This hub joins a bought drive wheel and a chain sprocket, and turns on a fixed axle. Measure along the axle from the tread's middle, outward positive.

The wheel has a 54 mm bore and a web 10 thick, whose inner face is at -13. The sprocket is a plate 5.3 thick with a 54 mm bore, its outer face at -33. Both have six holes for M6 on a 66 mm circle. Two 6204 bearings (20 × 47 × 14) stand on the axle from -29 to -15 and from -1 to 13, with a spacer 27 mm in diameter and 14 long between their inner rings. A washer of 30 mm and a nut follow outside, and clamp inner rings and spacer against the axle's shoulder at -29. A sheet guard with an 84 mm opening surrounds the hub at -27 to -25.

Loads: 700 N on the tyre, 40 N m peak torque, 880 N of chain pull. Floor water reaches it. 400 a year.

Everything here must run true to one axis, so the hub is turned from S355. Bare, it would rust in the floor water, so it is zinc plated; bearing bore and spigots have their sizes after plating. The bearing bore and the sprocket's seat are cut in one chucking.

Between sprocket and wheel lies a collar 80 mm in diameter and 20 long, which passes the guard with 2 mm all round. Sprocket and wheel centre on 54 mm spigots at its two faces. Six M6 threads run right through, so the same holes take the wheel's screws from outside and the sprocket's from inside. At 40 N m each screw position carries 40 / 0.033 / 6 = 200 N, which clamping friction holds.

The hub turns round a standing axle, so the outer rings need the tight fit; the bore is 46.98 mm. The outer bearing rests against a lip with a 41 mm opening, wide enough for the axle's washer and nut. A circlip groove at -29 holds the inner bearing.

CAD program (OpenSCAD, mm):

```openscad
// Wheel hub. Sprocket and wheel are screwed to its collar, one from each side.

$fn = 96;
eps = 0.1;

LEAD_IN = 0.5;
BEARING_D = 47;
BEARING_W = 14;
BEARING_AT = [-29, -1];
BEARING_END = BEARING_AT[1] + BEARING_W;
HUB_SEAT_D = BEARING_D - 0.02;
LIP_D = 41;
HUB_FACE = 16;
COLLAR_D = 80;
COLLAR_Z = -33;
SPIGOT_D = 54;
WEB_Z = -13;
HUB_GROOVE_D = 49.5;  // DIN 472
BORE_GROOVE_W = 1.85;
HUB_PCD = 66;
HUB_HOLES = 6;
TOOTH_W = 5.3;

HUB_END = COLLAR_Z - TOOTH_W;

// the sprocket's seat
HUB_INNER = [
    [SPIGOT_D - 1, HUB_END],
    [SPIGOT_D, HUB_END + LEAD_IN],
    [SPIGOT_D, COLLAR_Z],
    [COLLAR_D - 1, COLLAR_Z],
    [COLLAR_D, COLLAR_Z + LEAD_IN]
];

// the wheel's
HUB_OUTER = [
    [COLLAR_D, WEB_Z - LEAD_IN],
    [COLLAR_D - 1, WEB_Z],
    [SPIGOT_D, WEB_Z],
    [SPIGOT_D, HUB_FACE - 1],
    [SPIGOT_D - 2, HUB_FACE]
];

HUB_BORE = [
    [LIP_D, HUB_FACE],
    [LIP_D, BEARING_END],
    [HUB_SEAT_D, BEARING_END],
    [HUB_SEAT_D, HUB_END + LEAD_IN],
    [BEARING_D + 1, HUB_END]
];

// Half the section of a round piece, as [diameter, z] corners, to revolve about z.
module half_section(outline) {
    polygon([for (p = outline) [p[0] / 2, p[1]]]);
}

module hub() {
    difference() {
        rotate_extrude()
            half_section(concat(HUB_INNER, HUB_OUTER, HUB_BORE));

        translate([0, 0, BEARING_AT[0] - BORE_GROOVE_W])
            cylinder(d = HUB_GROOVE_D, h = BORE_GROOVE_W);

        for (i = [0 : HUB_HOLES - 1])
            rotate([0, 0, 30 + i * 360 / HUB_HOLES])
                translate([HUB_PCD / 2, 0, COLLAR_Z - eps])
                    cylinder(r = 3, h = WEB_Z - COLLAR_Z + 2 * eps);
    }
}

hub();
```
